A moulding runs across the front of a traditional painted bedside cabinet, directly under a top board that overhangs the case by 37 mm, and makes the step from case to top. The case front is 500 mm wide and the moulding meets side lengths at both corners; behind it is a rail 30 mm high, level with the top of the case, with screws that stand 13 mm forward, 10 mm below the top and 110 mm either side of the middle. An open shelf bay begins below the rail and should lose as little height as possible; 2,000 a year are shaped with stock cutters, and no fixing may show.

Pine takes a clean profile along the grain and moves very little along its length, which helps the corner joints stay closed. The moulding is 32 mm high, which covers the 30 mm rail and takes only 2 mm from the bay.

It is widest at the top, 30 mm, so it supports most of the overhang. After 13 mm it steps back to 12 mm. The step has a 5 mm rounded lip, an 8 mm cove and a 5 mm rounded nose. These are all stock radii, and with no undercut the profile can be cut from one direction.

Both ends are mitred at 45 degrees through the corners of the case, so no end grain shows under the paint. Two pilot holes in the back, 14 mm deep, meet the rail's screws where the wood is thickest.

CAD program (CadQuery, mm):

```python
"""Front crown, drawn upside down: it stands on its wide edge, which goes up against the top board,
so z counts down from the top of the case. ends lists the mitred ends."""

import cadquery as cq

WIDTH = 500
CROWN = dict(h=32, out=30, nose_out=12, nose_h=19, nose_r=5, cove_r=8, lip_r=5)
PILOT_D = 2.5
PILOT_L = 11
LONG_PILOT_L = 14
RAIL_PLACES = (-110, 110)
SCREW_DOWN = 10
CROWN["screw_z"] = SCREW_DOWN


def mitre(length, ends):
    """Plan of a moulding that stands out toward -y, cut at 45 degrees through the case's corners, or square."""
    left, right = (m["out"] if end in ends else 0 for end in (-1, 1))
    return (
        cq.Workplane("XY")
        .polyline([
            (-length / 2, 0),
            (length / 2, 0),
            (length / 2 + right, -m["out"]),
            (-length / 2 - left, -m["out"]),
        ])
        .close()
        .extrude(m["h"])
    )


m = CROWN
length = WIDTH
ends = [-1, 1]

step = m["h"] - m["nose_h"]
nose, cove, lip = (-m["nose_out"], m["h"]), (-m["nose_out"], step), (-m["out"], step)
moulding = (
    cq.Workplane("YZ")
    .polyline([(0, 0), (0, m["h"]), nose, cove, lip, (-m["out"], 0)])
    .close()
    .extrude(length, both=True)
)
for corner, r in ((nose, m["nose_r"]), (cove, m["cove_r"]), (lip, m["lip_r"])):
    moulding = moulding.edges("|X").edges(cq.selectors.NearestToPointSelector((0, *corner))).fillet(r)
moulding = moulding.intersect(mitre(length, ends))

pilots = (
    cq.Workplane("XZ")
    .pushPoints([(x, m["screw_z"]) for x in RAIL_PLACES])
    .circle(PILOT_D / 2)
    .extrude(LONG_PILOT_L if len(ends) == 2 else PILOT_L)
)

result = moulding.cut(pilots)
```
